One bracket has to carry an aerial mast, a beacon post and a hatch above the tail tube of an underwater vehicle. Measure x aft from the front edge of the tube's collar and z from the tube's axis.

- **Collar:** x = 0 to 104, with a flat 51 mm wide at z = 108 and M6 threads at x = 66 and 92.
- **Mast:** foot at z = 148, M6 screws from below at x = -32 and 22. Its cable comes up at x = -12 with a plug that needs a 22 mm hole, and turns upward below z = 130.
- **Beacon post:** foot at z = 148, M5 screws from above at x = 51 and 115.
- **Hatch:** seat at z = 120, M5 screw from above at x = 188.
- **Foam:** from x = 118 aft, blocks leave a gap 40 mm wide.

Crews grab the mast's top, at z = 385, with 200 N sideways. The space floods with sea water. 12 a year.

All three fittings share one centre line, so a single stepped bar holds them in line. I mill it from 6061-T6, 36 mm wide to clear the foam by 2 mm each side.

Over the collar it is a block 40 mm high, from z = 108 to 148. Forward, a 14 mm thick nose reaches out over the cable and has the 22 mm hole. Aft, the bar drops to a 12 mm tongue for the hatch.

The two M6 bolts to the tube sit at the bottom of deep counterbores with 11 mm under their heads, so the beacon's foot covers them. The mast's screws go up from pockets in the underside and are fitted before the bar is bolted down.

A 200 N pull gives 200 x 277 mm = 55 N m at the flat. Over half the width that is 3.1 kN, or 1.5 kN for each M6 bolt.

CAD program (CadQuery, mm):

```python
"""Mast spine. Its x = 0 is the bar's forward end, 45 mm ahead of the collar's front edge; z = 0 is the tube's axis.
The constants for x count from the vehicle's nose plate, which puts the collar's front edge at 3590;
but AFT_PLATE counts from the last joint, and TUBE_COLLAR from TUBE_X."""

import cadquery as cq

BANDS = (312, 838, 1027, 2163, 2461, 3372)  # the hull's six joints, from the nose plate
AFT_CAP_X = BANDS[-1]
SPIGOT_L = 30
CAP_DEEP = 100
AFT_PLATE = (CAP_DEEP - SPIGOT_L, 118)
TUBE_X = AFT_CAP_X + AFT_PLATE[1]
TUBE_COLLAR = (100, 204)
SPINE_X, SPINE_W, SPINE_Z = (3545, 3714, 3800), 36, (108, 120, 148)
SPINE_SCREWS, MAST_SCREWS, BEACON_SCREWS = (3656, 3682), (3558, 3612), (3641, 3705)
MAST_DUCT_X = 3578
MAST_DUCT_D = 22
HATCH_X = 3778
PITCH = {3: 0.5, 4: 0.7, 5: 0.8, 6: 1, 8: 1.25, 10: 1.5, 12: 1.75}
CLEAR = {3: 3.4, 4: 4.5, 5: 5.5, 6: 6.6, 8: 9, 10: 11}


def tapped(places, d, depth):
    """Blind threads, drilled three pitches deeper."""
    return places.cboreHole(d - PITCH[d], d, depth, depth + 3 * PITCH[d])


def on_spine(xs):
    return [(x - SPINE_X[0], 0) for x in xs]


SPINE_L, SPINE_NOSE_L = SPINE_X[2] - SPINE_X[0], TUBE_X + TUBE_COLLAR[0] - SPINE_X[0]
SPINE_NOSE_Z, SPINE_BOLT_Z, MAST_BOLT_Z = 134, 119, 142

step = SPINE_X[1] - SPINE_X[0]
top = cq.Workplane("XY", origin=(0, 0, SPINE_Z[2]))
ledge = cq.Workplane("XY", origin=(0, 0, SPINE_Z[1]))
underside = cq.Workplane("XY", origin=(0, 0, SPINE_Z[0]))

spine = (
    cq.Workplane("XZ")
    .polyline([
        (0, SPINE_NOSE_Z), (SPINE_NOSE_L, SPINE_NOSE_Z),
        (SPINE_NOSE_L, SPINE_Z[0]), (SPINE_L, SPINE_Z[0]),
        (SPINE_L, SPINE_Z[1]), (step, SPINE_Z[1]),
        (step, SPINE_Z[2]), (0, SPINE_Z[2]),
    ])
    .close()
    .extrude(SPINE_W / 2, both=True)
    .copyWorkplane(top)
    .pushPoints(on_spine(SPINE_SCREWS))
    .cboreHole(CLEAR[6], 11, SPINE_Z[2] - SPINE_BOLT_Z)
    .pushPoints(on_spine(MAST_SCREWS))
    .hole(CLEAR[6])
    .copyWorkplane(underside)
    .pushPoints(on_spine(MAST_SCREWS))
    .circle(11 / 2)
    .cutBlind(MAST_BOLT_Z - SPINE_Z[0])
    .copyWorkplane(top)
    .pushPoints(on_spine([MAST_DUCT_X]))
    .hole(MAST_DUCT_D)
)
spine = tapped(spine.copyWorkplane(top).pushPoints(on_spine(BEACON_SCREWS)), 5, 14)
spine = spine.copyWorkplane(ledge).pushPoints(on_spine([HATCH_X])).hole(5)

result = spine
```
